Each blade of a helicopter's tail rotor hangs on one 5 mm bolt in a forked holder. This part passes the blade's pull to that bolt.

- Blade root: phenolic laminate, 7 mm thick and 30 mm wide at the bolt. Its hole is bored to suit.
- Holder: a 21.4 mm round bore runs along the blade's axis and crosses the bolt at right angles. The fork therefore holds the bolt only outside that bore.
- Pull: about 3.6 kN per blade at 4,640 rpm.
- The blade must be able to swing a little about the bolt.
- Outdoors. 400 a year.

The bore leaves the bolt unsupported for 21.4 mm, while the blade is only 7 mm thick. Loaded directly, each half of the pull would act about 9 mm from the fork: 1.8 kN × 9 mm = 16 N m, or some 1,300 MPa in a 5 mm bolt. It would bend.

So the bush is much longer than the blade is thick. At 19.6 mm it nearly fills the bore, and hands the load over close to the fork. An 8 mm cylinder just fits the round bore at that length, with about 0.2 mm to spare at each end.

The bush now carries the bending: about 14.5 N m over 42 mm³ is 345 MPa, which calls for 42CrMo4. On the laminate, 8 mm lowers the pressure to 3,600 / (8 × 7) = 64 MPa.

It is turned from bar, reamed to 5.1 mm so that it swings on the bolt, and glued into the blade.

Bare 42CrMo4 rusts outdoors, and rust in the 0.1 mm of play would seize the bush on the bolt. So once the glue has set, its bore and ends and the bolt's shank are coated with water-resistant grease, and again whenever the blade comes off, at least once a season.

The model, in CadQuery:

```python
"""Tail blade bush. Spans the holder's bore, and hands the blade's pull to the bolt close to the fork's cheeks."""

import cadquery as cq

TAIL_BLADE = dict(screw=5, eye=8)
TAIL_BUSH_L = 19.6

bush = (
    cq.Workplane("XY")
    .circle(TAIL_BLADE["eye"] / 2)
    .circle((TAIL_BLADE["screw"] + 0.1) / 2)
    .extrude(TAIL_BUSH_L / 2, both=True)
    .faces("|Z")
    .edges()
    .chamfer(0.3)
)

result = bush  # greased against rust, once it is glued in
```
